- Seat for a torch cleaning station at the end of a welded arm on a robot carriage.
- Cleaner: 14 kg, centred about 200 above its foot, which is 170 square and 8 thick. Four 9 mm holes on a 146 square, M8 x 20 screws from above.
- Support: a 120 square tube, 5 wall, ending square to this seat and centred under it. Seat and tube lean 28° from upright.
- The cleaner is fitted by one person, working from above only.
- Movement: carriage starts and stops at up to 0.5 m/s.
- Spatter and anti-spatter fluid. 120 a year.

Since the cleaner is fitted from above only, the threads belong in the plate itself. An M8 x 20 screw passes the 8 mm foot and has 12 left, so I take 12.7 mm S235 plate: the whole length is used and the tip stays flush.

The outline matches the foot at 170 square, with 10 mm corners, so no ledge collects spatter. The threads on the 146 square lie about 18 mm clear of the tube's corners, which leaves room for a fillet weld all round.

The load is small. With its centre about 200 up, the leaning cleaner makes 14 × 9.81 × 0.2 × sin 28° = 13 N m. The blank is cut from plate and tapped after welding, so heat and spatter can't spoil the threads.

CAD program (build123d, mm):

```python
"""Cleaner flange."""

import math
from collections import namedtuple
from functools import cache
from build123d import *

PLATE_13 = 12.7
PITCH = {3: 0.5, 4: 0.7, 5: 0.8, 6: 1, 8: 1.25, 10: 1.5, 12: 1.75, 16: 2, 18: 1}
TAP_DRILL = {3: 2.5, 4: 3.3, 5: 4.2, 6: 5, 8: 6.8, 10: 8.5, 12: 10.2, 16: 14, 18: 17}
LEAD_IN = 0.5
CLEANER_FLANGE = 170
ADD = Mode.ADD
CUT = Mode.SUBTRACT
PLANES = {"X": Plane.YZ, "Y": Plane.XZ, "Z": Plane.XY}
CENTRE = [(0, 0)]


def spot(axis, level, u=0, v=0):
    """The point at that level along an axis; u and v are the two other coordinates, in their order."""
    return Vector(*{"X": (level, u, v), "Y": (u, level, v), "Z": (u, v, level)}[axis[-1]])


def sign(side):
    return -1 if side[0] == "-" else 1


def across(axis, level):
    return Plane(spot(axis, level), x_dir=PLANES[axis[-1]].x_dir, z_dir=PLANES[axis[-1]].z_dir)


def on(side, level, at=CENTRE):
    """Places on a face that looks to that side, each with its z pointing out of the face."""
    return [Plane(spot(side, level, *p), x_dir=PLANES[side[-1]].x_dir, z_dir=spot(side, sign(side))).location for p in at]


def grid(a, b, centre=(0, 0)):
    return [(centre[0] + i * a / 2, centre[1] + j * b / 2) for i in (-1, 1) for j in (-1, 1)]


def oblong(u0, u1, v0, v1, r):
    return [(u0 + r, v0 + r, r), (u1 - r, v0 + r, r), (u1 - r, v1 - r, r), (u0 + r, v1 - r, r)]


def outline(circles, inset=0):
    """The wire stretched anticlockwise round circles (u, v, radius; negative for a hollow), drawn in by inset."""
    circles = [(Vector(u, v), r - inset) for u, v, r in circles]
    if len(circles) == 1:
        return Wire.make_circle(circles[0][1], Plane(circles[0][0]))
    pairs = list(zip(circles, circles[1:] + circles[:1]))
    ways = [math.atan2((b - a).Y, (b - a).X) + math.asin((p - q) / (b - a).length) for (a, p), (b, q) in pairs]
    rim = lambda c, r, way: c + Vector(math.sin(way), -math.cos(way)) * r
    edges = []
    for k, ((a, p), (b, q)) in enumerate(pairs):
        turn = (ways[k] - ways[k - 1]) % math.tau - (math.tau if p < 0 else 0)
        if p:
            edges.append(Edge.make_three_point_arc(rim(a, p, ways[k - 1]), rim(a, p, ways[k - 1] + turn / 2), rim(a, p, ways[k])))
        edges.append(Edge.make_line(rim(a, p, ways[k]), rim(b, q, ways[k])))
    return Wire(edges)


def prism(axis, circles, a, b, mode=ADD, inset=0):
    extrude(across(axis, a) * Face(outline(circles, inset)), amount=abs(b - a), dir=spot(axis, b - a).normalized(), mode=mode)


def rod(axis, d, a, b, at=CENTRE, mode=ADD):
    with Locations(*on(axis[-1], (a + b) / 2, at)):
        Cylinder(d / 2, abs(b - a), mode=mode)


def turned(axis, profile, at=CENTRE, mode=ADD):
    """A profile of (radius, place along the axis), revolved."""
    solid = Solid.revolve(Face(Wire.make_polygon([(r, 0, t) for r, t in profile])), 360, Axis.Z)
    add([place * solid for place in on(axis[-1], 0, at)], mode=mode)


Feature = namedtuple("Feature", "kind side level at d depth above")


def tapped(side, level, at, d, depth, through=False):
    return Feature("tap through" if through else "tap", side, level, at, d, depth, 0)


def machine(features):
    for f in features:
        down = lambda depth: f.level - sign(f.side) * depth
        top, floor, r = down(-f.above), down(f.depth), f.d / 2
        if f.kind in ("face", "pocket"):
            prism(f.side, f.at, top, floor, CUT)
        elif f.kind == "lead-in":
            turned(f.side, [(0, top), (r + LEAD_IN, top), (r, floor), (0, floor)], f.at, CUT)
        elif f.kind == "seat":
            turned(f.side, [(0, top), (r + LEAD_IN, top), (r, down(LEAD_IN)), (r, floor), (0, floor)], f.at, CUT)
        elif f.kind == "tap":
            core, end = TAP_DRILL[f.d] / 2, f.depth + 2 * PITCH[f.d]
            turned(f.side, [(0, down(-0.5)), (r, down(-0.5)), (r, floor), (core, floor), (core, down(end)), (0, down(end + 0.6 * core))], f.at, CUT)
        elif f.kind == "blind":
            turned(f.side, [(0, down(-1)), (r, down(-1)), (r, floor), (0, down(f.depth + 0.6 * r))], f.at, CUT)
        else:
            rod(f.side, f.d, top, floor, f.at, CUT)


CLEANER_SCREWS = grid(CLEANER_FLANGE - 24, CLEANER_FLANGE - 24)
CLEANER_FLANGE_FEATURES = [tapped("+Z", PLATE_13, CLEANER_SCREWS, 8, PLATE_13, True)]


@cache
def make_cleaner_flange():
    with BuildPart() as plate:
        half = CLEANER_FLANGE / 2
        prism("Z", oblong(-half, half, -half, half, 10), 0, PLATE_13)
        machine(CLEANER_FLANGE_FEATURES)
    return plate.part


result = make_cleaner_flange()
```
